This base plate carries a 54 kg serving robot, its underside 70 mm above a mopped floor; 200 a year. From its centre, x left and y back: castors on M6, 48 x 48, at (±87, ±204); pillars, M6, (±95, ±130); spring posts, M8, (±167, -68); drive hinges, M6, x ±160.5 and ±184.5, y 100; battery tray, M6, (0, 105) and (0, 185); sensor plate, M4, (±28, -133) and (±28, -221), with a card reader 60 x 50 under (0, -177). The skirt, 275 in inner radius, fixes by M6 at radius 246, at 38, 57, 123, 142, 220, 270 and 320 degrees; on y 0, motors up to 60 across (x 25 to 113), gearheads 80 (to 145), their mounting plates 88 (to 149) and 125 mm wheels (184 to 216) pass through, the wheels fitted from outside before ties close the rim on M6 at (±234, ±84) and (±220, ±110).

Nearly everything here is a hole in the right place, so a flat plate cut by laser in one pass suits. Steel, 3 mm thick, holds pressed-in nuts and studs, so that skirt, ties and drive hinges are screwed on from above with no nut to hold underneath.

The disc has a radius of 263 mm and leaves 12 mm to the skirt. Each drive opening widens outward in steps of 76, 100 and 140 mm, following motor, gearhead and wheel with 7.5 to 10 mm on each side; the gearhead's mounting plate, 88 mm across, has 6 mm. It runs out through the rim, so the wheel goes on from outside; the tie then restores the ring. Inner corners have a 5 mm radius to keep cracks from starting.

A 70 x 66 mm window over the card reader keeps steel away from its field. Rim and large openings are chamfered by 0.3 mm on both faces, where hands and cords meet the edge.

The model, in CadQuery:

```python
"""Chassis."""

import math
import cadquery as cq

SKIRT_SCREW_TURNS = (38, 57, 123, 142)
LUG_R = 246
LUG_TURNS = (220, 270, 320)
CHASSIS_R = 263
CHASSIS_T = 3
CHASSIS_BREAK = 0.3  # chamfer on both faces, round the rim and the windows, where hands and cords meet the cut edge
DRIVE_WINDOW = ((20, 112, 38), (106, 182, 50), (178, 270, 70))  # x from, x to, half length in y; open at the rim, where the wheel goes on
WHEEL_TIE_SCREWS = ((234, 84), (220, 110))
READER_WINDOW = (70, 66, -177)
CASTOR_AT, CASTOR_STUD = (87, 204), (6, 15)  # flush clinch studs, so that the rear pair can stand under the batteries
CASTOR_HOLES = 48
SWING_X = (145, 200)
PIVOT = (100, 100)
SUPPORT_BOLTS = 24
SPRING_AT = (167, -68)
CRADLE_SCREW = (0, 105)
ROD_AT = (0, 185)
PILLAR_AT = (95, 130)
CARRIER_POSTS = (28, (-133, -221))
CLEARANCE = {3: 3.4, 4: 4.5, 5: 5.5, 6: 6.6, 8: 9}
CLINCH = {4: (5.4, 7.9, 2), 5: (6.4, 8.7, 2), 6: (8.7, 11, 4)}  # shank, body, height


def corners(x, y):
    return [(a * x, b * y) for b in (-1, 1) for a in (-1, 1)]


def holes(points, d):
    """Round cutters through the chassis."""
    return cq.Workplane("XY").pushPoints(points).circle(d / 2).extrude(CHASSIS_T)


def castor_places():
    return pair(CASTOR_AT[0], -CASTOR_AT[1]) + pair(*CASTOR_AT)


def castor_bolts():
    return [(x + u, y + v) for x, y in castor_places() for u, v in corners(CASTOR_HOLES / 2, CASTOR_HOLES / 2)]


def support_bolts():
    return [(side * (sum(SWING_X) + way * SUPPORT_BOLTS) / 2, PIVOT[0]) for side in (1, -1) for way in (1, -1)]


def lug_bolts(turns):
    return [(LUG_R * math.cos(math.radians(turn)), LUG_R * math.sin(math.radians(turn))) for turn in turns]


def tie_bolts():
    return [point for x, y in WHEEL_TIE_SCREWS for point in corners(x, y)]


def chassis_nuts():
    """The clinch nuts under the chassis."""
    return support_bolts() + tie_bolts() + lug_bolts(LUG_TURNS + SKIRT_SCREW_TURNS) + [CRADLE_SCREW, ROD_AT]


def carrier_posts():
    return [(side * CARRIER_POSTS[0], y) for y in CARRIER_POSTS[1] for side in (1, -1)]


def pair(x, y):
    return [(x, y), (-x, y)]


plate = cq.Workplane("XY").circle(CHASSIS_R).extrude(CHASSIS_T)
for x0, x1, half in DRIVE_WINDOW:
    plate = plate.cut(
        cq.Workplane("XY").pushPoints(pair((x0 + x1) / 2, 0)).rect(x1 - x0, 2 * half).extrude(CHASSIS_T)
    )
plate = plate.edges("|Z").fillet(5)

reader_window = (
    cq.Workplane("XY")
    .center(0, READER_WINDOW[2])
    .rect(*READER_WINDOW[:2])
    .extrude(CHASSIS_T)
    .edges("|Z")
    .fillet(10)
)
plate = plate.cut(reader_window).faces("|Z").edges().chamfer(CHASSIS_BREAK)

result = (
    plate.cut(holes(chassis_nuts(), CLINCH[6][0]))
    .cut(holes(castor_bolts(), CASTOR_STUD[0]))
    .cut(holes(corners(*PILLAR_AT), CLEARANCE[6]))
    .cut(holes(pair(*SPRING_AT), CLEARANCE[8]))
    .cut(holes(carrier_posts(), CLEARANCE[4]))
)
```
